One upright pin carries both the crank wheel and the side knob of a hand drill. Heights are from the spindle axis.

- Frame: 8 mm reamed bore from −8.7 to +3.5, in aluminium.
- Wheel: 8 mm reamed hub, lower face to be held at 5.5, upper face at 22. It turns with 0.1 to 0.3 mm end play.
- Above the hub: a 1.5 mm washer with a 6.3 mm bore, then a DIN 6799 size 5 clip, 0.7 mm thick.
- Side knob, plastic, from −8.7 downwards: bore 7.2 mm in the middle and 7.4 mm at its ends, 22 mm long, then a ledge in a cup about 11 mm wide. It must neither turn nor pull off.

The crank can press down with 100 N at 64.5 mm from the axis. The side knob takes 100 N across its middle. Greased now and then; 20,000 a year.

The crank's push bends the pin with 6,450 N mm. On a 7.94 mm journal that is 131 MPa, which cold-formed C10C steel stands. Heading makes the collar cheaply, and the two knurls are rolled.

The collar, 13 mm across and 2 mm thick, stops the pin on the frame and sets the wheel's height. Collar, journal and clip groove are turned in one holding, so end play needs no shims. The groove starts at 23.65 mm and is 0.75 mm wide, which gives 0.2 mm play in all. A waist 0.3 mm deep in the journal stores grease.

Below the collar, 11.4 mm of knurl bites into the frame. The lower stud is 7.5 mm, so it is tight in the knob even at the wide ends of the bore. Because that bore tapers, I don't trust the press alone: the hollow end is flared to 9.6 mm over the knob's ledge.

The model, in FreeCAD:

```python
"""Axle."""

import FreeCAD as App
import Part
from FreeCAD import Vector

POST_Z = 3.5
POST_FOOT = -8.7
BORE_D = 8
RUN = 0.06
NECK_Z = 5.5
HUB_Z = 22
WASHER_T = 1.5
END_PLAY = 0.15
AXLE_END_D, AXLE_TOP = 6, 28.3
CLIP_D = 5
CLIP_GROOVE = 0.75
CLIP_Z = HUB_Z + WASHER_T + END_PLAY
KNOB_BORE_D = 7.2
KNOB_DRAFT = 0.1
KNOB_SEAT = 22
JOURNAL_R, KNURL_R = (BORE_D - RUN) / 2, (BORE_D + 0.02) / 2
AXLE_COLLAR_R, STUD_R, STUD_Z = 6.5, KNOB_BORE_D / 2 + KNOB_DRAFT + 0.05, POST_FOOT - KNOB_SEAT
FLARE_R, FLARE_T, FLARE_HOLE_R = 4.8, 1, 2.5
GREASE_FROM, GREASE_TO, GREASE_DEPTH = 11, 16.5, 0.3
AXLE_STUD = [(STUD_R, STUD_Z), (STUD_R, POST_FOOT), (KNURL_R, POST_FOOT + 0.8), (KNURL_R, POST_Z), (AXLE_COLLAR_R, POST_Z)]
AXLE_JOURNAL = [(AXLE_COLLAR_R, NECK_Z), (JOURNAL_R, NECK_Z), (JOURNAL_R, GREASE_FROM), (JOURNAL_R - GREASE_DEPTH, GREASE_FROM + 1),
                (JOURNAL_R - GREASE_DEPTH, GREASE_TO - 1), (JOURNAL_R, GREASE_TO), (JOURNAL_R, HUB_Z - 0.6), (JOURNAL_R - 0.4, HUB_Z - 0.2),
                (AXLE_END_D / 2, HUB_Z - 0.2), (AXLE_END_D / 2, AXLE_TOP - 0.8), (AXLE_END_D / 2 - 0.8, AXLE_TOP)]


def pin(outline):
    """A round piece along Z, from its outline as (radius, height)."""
    points = [(0, outline[0][1]), *outline, (0, outline[-1][1]), (0, outline[0][1])]
    profile = Part.Face(Part.makePolygon([Vector(r, 0, z) for r, z in points]))
    return profile.revolve(Vector(0, 0, 0), Vector(0, 0, 1), 360)


axle = pin([(FLARE_R, STUD_Z - FLARE_T), (FLARE_R, STUD_Z), *AXLE_STUD, *AXLE_JOURNAL])

# the hollow end is flared over the side knob's ledge
flare_hole = Part.makeCylinder(FLARE_HOLE_R, 2 * FLARE_T, Vector(0, 0, STUD_Z - FLARE_T))

clip_groove = Part.makeCylinder(AXLE_END_D, CLIP_GROOVE, Vector(0, 0, CLIP_Z)).cut(
    Part.makeCylinder(CLIP_D / 2, CLIP_GROOVE, Vector(0, 0, CLIP_Z))
)

result = axle.cut(flare_hole).cut(clip_groove)
Part.show(result)
```
